Bottom half of a table-top pump unit, 20,000 a year. Datum: the case's centre on the table, z up, user at +y.

The top half meets it at z 26 on an outline 140 x 120, R30, with a 2.6 wall. Four 2.9 screws at (±42, ±48) go up into bosses that end at z 33. Inside:
- pump in a 30 rubber sleeve, axis along x at y 13, z 21; saddle screws at (44, 13 ±21), z 21
- two valves 15 x 13 x 20 at x -45, y 13 ±21, z 13; bar screws at (-45, 13 ±9), z 21.5
- pack 69 x 37.5 x 19, 95 g, at y -35.5 from z 5.4; bar screws at (±41, -35.5), z 26.4

In the walls: an air socket (neck 15.6) at x -13.5 and a switch body 19 x 12.7 at x 20, both at +y; a USB-C mouth at -x, y 3.5. Four 10 x 3 feet at (±54, ±34). The unit gets knocked off tables, and the pump needs air.

One moulding should locate everything, so that assembly is laying in and clamping. ABS takes knocks and thread-forming screws. The walls are 2.6 and taper by 4.5° from the seam, which frees the shell from the mould.

Pump, valves and pack lie in cut-outs across thin 1.7 ribs; solid blocks would sink the floor. The pump's cradle is 29.6 round, a little under the sleeve, so the rubber is gripped. Tall bosses are cored from below, also against sinks.

In a fall the pack is the heavy piece. A wall from x -24 to 33 with four gussets stops it toward the pump and valves, and a wall stands at each end. A drop test has to confirm them.

The case screws' heads sit deep in hollow towers, so short screws reach the top's bosses. Socket, USB mouth and switch drop into notches open at the seam. A 1.6 tongue on the rim lines up the halves. Seven slots under and just ahead of the pump's head let air in and out, and shallow recesses locate the feet.

The model, in FreeCAD:

```python
"""Lower shell."""

import math
import FreeCAD as App
import Part
from FreeCAD import Vector

PLAY = 0.1
LARGE = dict(d=2.9, pilot=2.3, hole=3.2, head=5.5, high=2.4, boss=6.4)
DRAFT, PILOT_DEPTH, BOSS_CORE_D = 1, 9, 3.6
SENDER_WALL = 1.4
UNIT_W = 140
UNIT_D = 120
UNIT_R = 30
UNIT_SEAM = 26
UNIT_BASE = 2
UNIT_WALL = 2.6
UNIT_TAPER = 4.5
UNIT_EDGE_R = 4
LIP = 1.6
FLOOR = UNIT_BASE + UNIT_WALL
CASE_SCREWS, TOWER_H = [(x, y) for x in (-42, 42) for y in (-48, 48)], 33
FEET, FOOT_D, FOOT_H = [(x, y) for x in (-54, 54) for y in (-34, 34)], 10, 3
VENTS, VENT_SIZE = [(x, 13) for x in range(-6, 27, 5)], (2, 30)
RIB = 1.7
USB_Y, USB_MOUTH, USB_BODY = 3.5, (9, 3.2, UNIT_WALL + 0.3), (9, 12, 6)  # USB Type-C
AIR_Y = 13
PUMP_Z = 21
SLEEVE_D = 30
SADDLE_X = 44
SADDLE_SPAN = 42
SOLENOID_Z = 13
SOLENOID_Y = 21
SOLENOID_BODY = (15, 13, 20)
VALVE_BAR_X = -45
VALVE_BAR_SPAN = 18
PACK_Y = -35.5
PACK_SIZE = (69, 37.5, 19)
PACK_Z = 5.4
PACK_BAR_SPAN = 82
PACK_PLAY = 1
PACK_WALL = 20
FENCE_X, FENCE_GUSSETS, FENCE_DEPTH = (-24, 33), (-10, 6, 22, 31), 11  # the wall between pack and air set
FOAM_T = 3
FOAM_SQUEEZE = 1
SWITCH_X = 20
SWITCH_Z = 19.3
ROCKER_BODY = (19, 12.7, 11)
SOCKET_X = -13.5
SOCKET_NECK_D = 15.6
SOCKET_BLOCK = 17
SOCKET_TUBE_D = 11
SOCKET_STEPS = (3.5, -3.5, -5, -7.7, -9.2, -15.4, -17)  # face, block, window from and to, block's end, bore's floor, barb


def post(d, height, at, draft=DRAFT, way=1):
    """A round boss or pin from a point upward (downward, if way is -1) that narrows by its draft."""
    return Part.makeCone(d / 2, d / 2 - height * math.tan(math.radians(draft)), height, Vector(*at), Vector(0, 0, way))


def rounded(at, size, radius, z, inset=0):
    """The outline of a rounded rectangle at height z."""
    x, y = size[0] / 2 - radius, size[1] / 2 - radius
    arcs = [Part.makeCircle(radius - inset, Vector(at[0] + i * x, at[1] + j * y, z), Vector(0, 0, 1), angle, angle + 90)
            for i, j, angle in ((1, 1, 0), (-1, 1, 90), (-1, -1, 180), (1, -1, 270))]
    lines = [Part.makeLine(a.Vertexes[-1].Point, b.Vertexes[0].Point) for a, b in zip(arcs, arcs[1:] + arcs[:1])]
    return Part.Wire([edge for pair in zip(arcs, lines) for edge in pair])


def tapered(at, size, radius, z, height, taper, edge=0):
    """A rounded rectangle drawn out from z with draft (downward, if height is negative); edge rounds the far end."""
    inset = abs(height) * math.tan(math.radians(taper))
    solid = Part.makeLoft([rounded(at, size, radius, z), rounded(at, size, radius, z + height, inset)], True, True)
    if edge:
        solid = solid.makeFillet(edge, [e for e in solid.Edges if abs(e.CenterOfMass.z - z - height) < 0.01])
    return solid


def rib(x, y, size, z, to):
    """A rib of that size in plan, which stands on z and reaches up with draft."""
    plans = []
    for level, inset in ((z, 0), (to, (to - z) * math.tan(math.radians(0.6)))):
        dx, dy = size[0] / 2 - inset, size[1] / 2 - inset
        plans.append(Part.makePolygon([Vector(x + i * dx, y + j * dy, level)
                                       for i, j in ((-1, -1), (1, -1), (1, 1), (-1, 1), (-1, -1))]))
    return Part.makeLoft(plans, True, True)


def boss(at, size, z, to):
    """A screw boss from the wall at z, and its pilot hole."""
    height = to - z
    outside = post(size["boss"] + 0.02 * height, height, (*at, z), 0.6)
    return outside, post(size["pilot"], min(height + 0.2, PILOT_DEPTH), (*at, to), 0.4, -1)


def boss_core(at, z, to):
    """Cores a tall boss out from the outer face at z, to one floor short of its pilot hole."""
    return post(BOSS_CORE_D, to - z - PILOT_DEPTH - 1.8, (*at, z), 0.6)


def tower(at, size, z, to, floor):
    """A hollow post from the outside at z; the screw's head lies in its well, under the floor."""
    height = to - z
    d = size["head"] + 0.5 + 2 * height * math.tan(math.radians(DRAFT))
    well = post(d, height - floor, (*at, z)).fuse(Part.makeCylinder(size["hole"] / 2, height, Vector(*at, z)))
    return post(d + 1.6 * max(floor, SENDER_WALL), height - 0.5, (*at, z + 0.5)), well


def lip(wall, z):
    """The tongue on a lower half's rim."""
    outside, inside = [Part.Face(rounded((0, 0), (UNIT_W, UNIT_D), UNIT_R, z, inset)).extrude(Vector(0, 0, LIP))
                       for inset in (wall / 2 + PLAY / 2, wall)]
    return outside.cut(inside)


def notch(at, way, d, length):
    """A half-round way through a rim or rib, open upward straight through a tongue."""
    at, way = Vector(*at), Vector(*way)
    side, up = Vector(0, 0, 1).cross(way) * (d / 2), Vector(0, 0, 3)
    arc = Part.Arc(at - side, at - Vector(0, 0, d / 2), at + side).toShape()
    top = Part.makePolygon([at + side, at + side + up, at - side + up, at - side])
    return Part.Face(Part.Wire([arc] + top.Edges)).extrude(way * length)


PACK_TOP = PACK_Z + PACK_SIZE[2]
PACK_BAR_Z = PACK_TOP + FOAM_T - FOAM_SQUEEZE
PACK_WALL_X = PACK_SIZE[0] / 2 + FOAM_T - FOAM_SQUEEZE
SOLENOID_TOP = SOLENOID_Z + SOLENOID_BODY[1] / 2
VALVE_BAR_Z = SOLENOID_TOP + FOAM_T - FOAM_SQUEEZE
SADDLE_SCREWS = [(SADDLE_X, AIR_Y + s * SADDLE_SPAN / 2) for s in (-1, 1)]
VALVE_SCREWS = [(VALVE_BAR_X, AIR_Y + s * VALVE_BAR_SPAN / 2) for s in (-1, 1)]
PACK_SCREWS = [(s * PACK_BAR_SPAN / 2, PACK_Y) for s in (-1, 1)]
FLOOR_BOSSES = [(at, z) for spots, z in ((SADDLE_SCREWS, PUMP_Z), (VALVE_SCREWS, VALVE_BAR_Z), (PACK_SCREWS, PACK_BAR_Z)) for at in spots]
USB_X, USB_Z = UNIT_WALL + 0.5 - UNIT_W / 2, UNIT_SEAM + USB_MOUTH[1] / 2
SOCKET_RIB_Y = UNIT_D / 2 + SOCKET_STEPS[4] - RIB / 2


def unit_body(inset, z, to, edge):
    """The unit's outline, drawn down from z with its taper."""
    return tapered((0, 0), (UNIT_W - 2 * inset, UNIT_D - 2 * inset), UNIT_R - inset, z, to - z, UNIT_TAPER, edge)


def socket_ways():
    return [notch((SOCKET_X, UNIT_D / 2 + 1, UNIT_SEAM), (0, -1, 0), SOCKET_NECK_D + PLAY, 5),
            notch((SOCKET_X, SOCKET_RIB_Y + 2, UNIT_SEAM), (0, -1, 0), SOCKET_TUBE_D + PLAY, 4)]


def socket_box(z, to):
    """A rib behind the socket and two beside it, which tie that to the wall and keep the socket from turning."""
    side, depth = (SOCKET_BLOCK + RIB) / 2 + PLAY, UNIT_D / 2 - SOCKET_RIB_Y
    return [rib(SOCKET_X, SOCKET_RIB_Y, (2 * side + RIB + 1, RIB), z, to), *(rib(SOCKET_X + s * side, SOCKET_RIB_Y + depth / 2, (RIB, depth), z, to) for s in (-1, 1))]


def usb_way():
    return Part.makeBox(UNIT_WALL + 2, USB_MOUTH[0] + 2 * PLAY, USB_MOUTH[1] + PLAY,
                        Vector(-UNIT_W / 2 - 1, USB_Y - USB_MOUTH[0] / 2 - PLAY, UNIT_SEAM))


def switch_way():
    """A notch in the lower shell's wall, which the upper shell's rim closes."""
    wide, high, _ = ROCKER_BODY
    return tapered((SWITCH_X, UNIT_D / 2 - UNIT_WALL), (wide + PLAY, 3 * UNIT_WALL), 0.5, SWITCH_Z - (high + PLAY) / 2, high + 2 * LIP, -0.6)


def lower_shell_skin():
    sunk = [tower(at, LARGE, UNIT_BASE, TOWER_H, 2.2)[1] for at in CASE_SCREWS]
    sunk += [post(FOOT_D + 0.6, FOOT_H - UNIT_BASE, (*at, UNIT_BASE), 5) for at in FEET]
    sunk += [tapered(at, VENT_SIZE, 0.9, UNIT_BASE, UNIT_WALL, 3) for at in VENTS]
    sunk += [boss_core(at, UNIT_BASE, z) for at, z in FLOOR_BOSSES]
    return unit_body(0, UNIT_SEAM, UNIT_BASE, UNIT_EDGE_R), sunk


def pack_fence():
    """The wall that stops the pack toward the air set in a fall, and its gussets."""
    y, top = PACK_Y + (PACK_SIZE[1] + PACK_PLAY + RIB) / 2, PACK_TOP - 3
    gussets = [rib(x, y + FENCE_DEPTH / 2, (RIB, FENCE_DEPTH), FLOOR, top - 0.5) for x in FENCE_GUSSETS]
    # the gussets' slope
    foot = Vector(-50, y + FENCE_DEPTH, FLOOR + 2)
    slope = Vector(0, 1.5 - FENCE_DEPTH, top - FLOOR - 3)
    out = Vector(0, top - FLOOR - 3, FENCE_DEPTH - 1.5)
    low, high = foot - slope, foot + slope * 2
    above = Part.Face(Part.makePolygon([low, high, high + out, low + out, low])).extrude(Vector(100, 0, 0))
    wall = rib(sum(FENCE_X) / 2, y, (FENCE_X[1] - FENCE_X[0], RIB), FLOOR, top)
    return wall.multiFuse([gusset.cut(above) for gusset in gussets]).removeSplitter()


skin, sunk = lower_shell_skin()
neck_way, tube_way = socket_ways()
bosses = [boss(at, LARGE, FLOOR, z) for at, z in FLOOR_BOSSES]
ribs = [rib(SADDLE_X + s * 6, AIR_Y, (RIB, SLEEVE_D + 2), FLOOR, PUMP_Z - 6) for s in (-1, 1)]
ribs += [rib(x, AIR_Y + s * SOLENOID_Y, (RIB, SOLENOID_BODY[0] + 3.4), FLOOR, SOLENOID_Z - 3.5) for x in (VALVE_BAR_X - 7, VALVE_BAR_X + 7) for s in (-1, 1)]
ribs += [rib(x, PACK_Y - 1.7, (RIB, PACK_SIZE[1] + 6), FLOOR, PACK_Z + 9) for x in FENCE_GUSSETS[::2]]
ribs += [rib(s * (PACK_WALL_X + RIB / 2), PACK_Y - 2.5, (RIB, PACK_WALL), FLOOR, PACK_TOP - 3) for s in (-1, 1)]
ribs += [rib(USB_X + 6.5, USB_Y + s * 2.5, (16.5, RIB), FLOOR, USB_Z) for s in (-1, 1)]
ribs += [*socket_box(FLOOR, UNIT_SEAM - 1), rib(SOCKET_X, SOCKET_RIB_Y + 4, (RIB, 8), FLOOR, UNIT_SEAM - SOCKET_BLOCK / 2)]
seats = [notch((SADDLE_X - 10, AIR_Y, PUMP_Z), (1, 0, 0), SLEEVE_D - 0.4, 20)]
seats += [tapered((VALVE_BAR_X, AIR_Y + s * SOLENOID_Y), (20, SOLENOID_BODY[0] + PLAY), 0.5, SOLENOID_Z - SOLENOID_BODY[1] / 2, 4,
          -DRAFT) for s in (-1, 1)]
seats += [tapered((0, PACK_Y), (PACK_SIZE[0] - 6, PACK_SIZE[1] + PACK_PLAY), 0.5, PACK_Z, 10, -DRAFT)]
seats += [tapered((USB_X + USB_BODY[0] / 2 - 2, USB_Y), (USB_BODY[0] + 4 + PLAY, USB_BODY[1]), 0.5, USB_Z - USB_BODY[2] / 2, 4, -DRAFT)]

frame_work = ribs[0].multiFuse(ribs[1:]).removeSplitter()
frame_work = frame_work.cut(seats + [tube_way])
frame_work = frame_work.fuse(pack_fence()).removeSplitter()
frame_work = frame_work.common(unit_body(1, UNIT_SEAM + 4, FLOOR - 1, UNIT_EDGE_R - 1))

shell = skin.cut(unit_body(UNIT_WALL, UNIT_SEAM, FLOOR, UNIT_EDGE_R - UNIT_WALL))
shell = shell.fuse(lip(UNIT_WALL, UNIT_SEAM)).removeSplitter()
towers = [tower(at, LARGE, UNIT_BASE, TOWER_H, 2.2)[0] for at in CASE_SCREWS]
shell = shell.multiFuse(towers + [solid for solid, _ in bosses]).removeSplitter()
shell = shell.fuse(frame_work).removeSplitter()
shell = shell.cut(sunk + [hole for _, hole in bosses] + [neck_way, usb_way(), switch_way()])

result = shell.removeSplitter()
Part.show(result)
```
